This is one of two crossed arms that clamp a hand exoskeleton to the forearm. Measured from the hub axis and the arm's outer face, it carries a swivelling pad at X -60, Y 23 and another at X 66, Y -26 mm. Each pad turns in a metal bush 12 mm long, 7 mm in diameter with a 5.5 mm neck 1 mm long at the outer face; two nibs on the pad, 3.7 to 5.4 mm from the bush's axis and 40 degrees wide, cross a gap of 0.3 mm, reach 1.5 mm into the arm and must stop its swivel at -2.5 and +8 degrees. They lie along X, at the first pad turned by -3 degrees. The other arm has this one's outline, mirrored across the X axis; its ring lies 6.1 to 12 mm from the outer face and turns from -5 to 16 degrees. A sprung disc with 90 saw teeth, 12.6 to 16 mm from the axis, meshes 3.7 mm from the outer face and locks the hub against 5.6 N m; its 10 mm collar passes through the middle. A cover beyond the other arm fastens to this one at four points on a 9.5 mm radius, 10.6 mm up, through arc slots 5.2 mm wide in the other arm and 5.6 mm wide in the disc. We need 40 a year.

The two arms must cross within 12 mm, so this ring is 5.9 mm thick and the legs step up to the full 12 mm outside the other arm's sweep. Those steps also stop the clamp at its widest.

I print it in tough resin with the ratchet teeth in one piece with the arm, facing up so that no support marks them. At a mean radius of 14.3 mm, 5.6 N m is 392 N, or 4.4 N a tooth.

Four 5 mm pegs rise through the other arm's slots to carry the cover. They have 2 mm pilot holes for its screws, and they stop the clamp when it is shut.

The pads twist the legs, so each leg's window runs out at its narrow end in a groove 4 mm deep instead of a through cut, and its corner at the strut's root has a 4 mm radius. The pockets for the nibs lie along the leg, where there is most material beside the bush. Two shallow arc slots mark the outer face.

The part in build123d (millimetres):

```python
"""Outer scissor arm."""

import functools
import math
from build123d import *

FRAME_T = 12
LAYER_T = 5.9
HUB_X, RING_R, DISC_R, RING_SLOT, RING_SLOT_HALF, DISH = -66, 23.5, 17.5, 2, 68, 0.5
RING_SLOT_DEPTH, STRUT_ROUND = 2, 2  # the ring carries the pull of the exoskeleton's cords from leg to leg: its slots are blind, and the struts' roots are rounded
WINDOW_END_R, GROOVE_DEPTH = 3.5, 4  # the pads stand beside the frame and twist its legs, so each window's narrow end is a blind groove
WINDOW_ROUND, STEP_ROUND = 4, 1.2  # the window's corner at the strut's root, and the corners of the strut's step beside the other ring
ELBOW_X, ELBOW_Z, WRIST_Z, LEG_W, LEG_END = -126, 23, 26, 10.5, 7.5
DISC_HOLE_R = 9.5
DISC_ROUND = 0.6
HUB_SHUT, HUB_OPEN = -5, 16  # degrees that the other arm turns; wide open, the wearer's forearm goes in from the side
PEG_D = 5
COVER_SEAT = 1.5
COVER_PLAY = 0.1
RATCHET_R, RATCHET_IN, RATCHET_TEETH, TOOTH_H, TOOTH_CREST, TOOTH_LEAN, TOOTH_BASE = 16, 12.6, 90, 0.7, 0.05, 5, 0.5
RATCHET_Z = 3.7
COLLAR_D = 10
ARM_TAPER = 3
LUG_GAP = 0.3
NIB_R = 5.4
NIB_HALF = 20
NIB_H = 1.5
LEG_BUSH_D = 7
LEG_NECK_D = 5.5
LEG_NECK_L = 1
GLUE_GAP = 0.1
LEAD_IN = 0.3  # at the mouths of holes and on the pegs' ends
SUB = Mode.SUBTRACT


def polar(r, angle):
    return (r * math.cos(math.radians(angle)), r * math.sin(math.radians(angle)))


def corners(points, closed=False):
    """For points (x, y) or (x, y, radius): each corner's start, middle and end, and its turn in degrees (left is positive)."""
    spots, out = [Vector(*p[:2]) for p in points], []
    for k, p in enumerate(points):
        here = spots[k]
        if len(p) < 3 or not closed and k in (0, len(points) - 1):
            out.append((here, None, here, 0))
            continue
        a, b = (here - spots[k - 1]).normalized(), (spots[(k + 1) % len(spots)] - here).normalized()
        turn = math.atan2(a.cross(b).Z, a.dot(b))
        run = p[2] * math.tan(abs(turn) / 2)
        out.append((here - a * run, here + (b - a).normalized() * p[2] * (1 / math.cos(turn / 2) - 1), here + b * run, math.degrees(turn)))
    return out


def path(points, closed=False):
    """Lines and tangent arcs through the points."""
    turns, edges = corners(points, closed), []
    for k, (start, middle, end, _) in enumerate(turns):
        if middle is not None:
            edges.append(Edge.make_three_point_arc(start, middle, end))
        if (closed or k < len(turns) - 1) and (end - turns[(k + 1) % len(turns)][0]).length > 1e-6:
            edges.append(Edge.make_line(end, turns[(k + 1) % len(turns)][0]))
    return Wire(edges)


def outline(points):
    face = Face(path(points, True))
    return face if face.normal_at().Z > 0 else -face


def disc(r, x=0, y=0):
    return Pos(x, y) * Face(Wire.make_circle(r))


def sector(r0, r1, a0, a1):
    half = (a0 + a1) / 2
    face = Face(Wire([Edge.make_three_point_arc(polar(r1, a0), polar(r1, half), polar(r1, a1)), Edge.make_line(polar(r1, a1), polar(r0, a1)),
                      Edge.make_three_point_arc(polar(r0, a1), polar(r0, half), polar(r0, a0)), Edge.make_line(polar(r0, a0), polar(r1, a0))]))
    return face if face.normal_at().Z > 0 else -face


def upward(face, z0, z1, mode=Mode.ADD, at=Location()):
    """Extrudes a plan (x, y) from z0 to z1."""
    return extrude(at * Pos(0, 0, z0) * face, amount=z1 - z0, dir=Plane(at).z_dir, mode=mode)


def peg(d, a, b, mode=Mode.ADD):
    a, b = Vector(a), Vector(b)
    return add(Solid.make_cylinder(d / 2, (b - a).length, Plane(origin=a, z_dir=b - a)), mode=mode)


def bore(d, a, b):
    return peg(d, a, b, SUB)


def mouth(d, at, inward):
    """The lead-in of a hole."""
    return add(Solid.make_cone(d / 2 + LEAD_IN, d / 2 - LEAD_IN, 2 * LEAD_IN, Plane(origin=at, z_dir=inward)), mode=SUB)


def turned(points, mode=Mode.ADD):
    """Revolves a half section (r, z) about Z."""
    return revolve(Plane.XZ * outline(points), Axis.Z, mode=mode)


PEGS = range(0, 360, 90)
COVER_FACE = COVER_SEAT - COVER_PLAY
LEG_BOLTS = [(ELBOW_X - HUB_X, ELBOW_Z), (-HUB_X, -WRIST_Z)]


@functools.cache
def ratchet_teeth():
    """A ring of saw teeth that meshes with its own copy turned over. Z is 0 at half their height, and all flanks run to the centre."""
    pitch, top = 360 / RATCHET_TEETH, TOOTH_H / 2 - TOOTH_CREST
    lean = math.degrees(TOOTH_H / 2 * math.tan(math.radians(TOOTH_LEAN)) / RATCHET_R)
    root = Vector(*polar(RATCHET_R, -lean), -TOOTH_H / 2)
    gap = [root, *(root + (Vector(*polar(RATCHET_R, angle), TOOTH_H / 2) - root) * 0.97 for angle in (lean, lean - pitch))]
    with BuildPart() as ring:
        turned([(RATCHET_IN, -TOOTH_BASE), (RATCHET_R, -TOOTH_BASE), (RATCHET_R, top), (RATCHET_IN, top * RATCHET_IN / RATCHET_R)])
        with PolarLocations(0, RATCHET_TEETH):
            add(Solid.make_loft([Wire.make_polygon([p * share for p in gap]) for share in (0.7, 1.1)], ruled=True), mode=SUB)
    return ring.part


def scissor_plan():
    """One scissor arm: a ring and two braced legs, on opposite sides; and the grooves that its windows run out in."""
    plan, grooves = disc(RING_R), []
    for s, length, y in ((-1, HUB_X - ELBOW_X, ELBOW_Z), (1, -HUB_X, WRIST_Z)):
        out, inner, end = y + LEG_W / 2, y - LEG_W / 2, length + LEG_END
        leg = [(0, 0), (-4, RING_R - 0.6), (19, out + 1.2, 50), (end, out, 4), (end, inner, 4), (34, inner + 1, 20), (RING_R - 1.2, -1)]
        window = [(10, RING_R - 4), (21, out - 3, 12), (length - 12, out - 3.6, 1.1), (length - 12, out - 6, 1.1), (31, inner + 4.8, 16), (20, 5)]
        leg, window = (outline([(s * p[0], -s * p[1], *p[2:]) for p in points]) for points in (leg, window))
        rail, strut = window.edges().sort_by(SortBy.LENGTH)[-1], window.edges().filter_by(GeomType.CIRCLE).sort_by(SortBy.RADIUS)[-1]
        round_end = Edge.make_constrained_arcs(rail, strut, radius=WINDOW_END_R)[0]
        opening, groove = ShapeList(window.split(Face.extrude(Pos(0, 0, -1) * round_end, (0, 0, 2)), Keep.ALL)).sort_by(SortBy.DISTANCE)
        plan = plan + (leg - opening)
        grooves.append(groove)
    roots = [wire.vertices().sort_by(lambda corner: abs(corner.Y))[0] for wire in plan.face().inner_wires()]
    return plan.face().fillet_2d(WINDOW_ROUND, roots), grooves


def scissor_arm(groove_z):
    plan, grooves = scissor_plan()
    other = plan.mirror(Plane.XZ)
    legs = plan - disc(RING_R + 0.4)
    for angle in (HUB_SHUT - 0.05, (HUB_SHUT + HUB_OPEN) / 2, HUB_OPEN + 0.05):  # room for the other arm's sweep; the steps that it leaves stop the clamp when it is open
        legs = legs - other.rotate(Axis.Z, angle)
    with BuildPart() as arm:
        upward(plan, 0, LAYER_T)
        on_ring = arm.edges().filter_by(Axis.Z).filter_by(lambda edge: abs(math.hypot(edge.center().X, edge.center().Y) - RING_R) < 0.01)
        fillet([edge for edge in on_ring if abs(edge.center().X) > RING_R / 3], STRUT_ROUND)
        for face in legs.faces().sort_by(SortBy.AREA)[-2:]:
            tips = face.vertices().filter_by(lambda tip: abs(tip.X) > DISC_R and math.hypot(tip.X, tip.Y) < RING_R + 0.5)
            upward(face.fillet_2d(STEP_ROUND, tips), LAYER_T, FRAME_T)
        for groove in grooves:
            upward(groove, groove_z, groove_z + GROOVE_DEPTH, SUB)
        for z in (0, FRAME_T):
            fillet(arm.edges().filter_by_position(Axis.Z, z - 0.01, z + 0.01), 1)
        turned([(0, 0), (RING_R - 1.6, 0), (DISC_R + RING_SLOT + 0.4, DISH), (0, DISH)], SUB)
    return arm.part


def bush_seats(pad_face, screw_face):
    shoulder = screw_face + math.copysign(LEG_NECK_L, pad_face - screw_face)
    pocket = sorted((pad_face, pad_face + math.copysign(NIB_H + LUG_GAP, screw_face - pad_face)))
    for (x, y), taper in zip(LEG_BOLTS, (-ARM_TAPER, 0)):
        bore(LEG_NECK_D + GLUE_GAP, (x, y, 0), (x, y, FRAME_T))
        bore(LEG_BUSH_D + GLUE_GAP, (x, y, pad_face), (x, y, shoulder))
        mouth(LEG_BUSH_D + GLUE_GAP, (x, y, pad_face), (0, 0, screw_face - pad_face))
        for angle in (taper, taper + 180):
            upward(Pos(x, y) * sector(LEG_BUSH_D / 2, NIB_R + 0.2, angle - NIB_HALF + HUB_SHUT / 2 - 0.3, angle + NIB_HALF + HUB_OPEN / 2 + 0.3), *pocket, SUB)


floor = RATCHET_Z - TOOTH_BASE
with BuildPart() as arm:
    add(scissor_arm(0))
    for angle in (0, 180):
        upward(sector(DISC_R, DISC_R + RING_SLOT, angle - RING_SLOT_HALF, angle + RING_SLOT_HALF), 0, RING_SLOT_DEPTH, SUB)
        for end in (-RING_SLOT_HALF, RING_SLOT_HALF):
            upward(disc(RING_SLOT / 2, *polar(DISC_R + RING_SLOT / 2, angle + end)), 0, RING_SLOT_DEPTH, SUB)
    turned([(DISC_R - DISC_ROUND, 0), (DISC_R - DISC_ROUND, DISH), (DISC_R, DISH, DISC_ROUND), (DISC_R, DISH + DISC_ROUND), (DISC_R + 0.3, DISH + DISC_ROUND), (DISC_R + 0.3, 0)], SUB)  # the disc's rounded rim
    bush_seats(FRAME_T, 0)
    upward(disc(RATCHET_R + 0.3), floor, LAYER_T, SUB)
    add(Pos(0, 0, RATCHET_Z) * ratchet_teeth())
    for angle in PEGS:
        upward(disc(PEG_D / 2, *polar(DISC_HOLE_R, angle)), floor, FRAME_T - COVER_FACE)
    chamfer(arm.edges().filter_by_position(Axis.Z, FRAME_T - COVER_FACE - 0.01, FRAME_T - COVER_FACE + 0.01), LEAD_IN)
    with PolarLocations(DISC_HOLE_R, len(PEGS)):
        Hole(1)
    Hole(COLLAR_D / 2 + 0.15)
    mouth(COLLAR_D + 0.3, (0, 0, DISH), (0, 0, 1))

result = arm.part
```
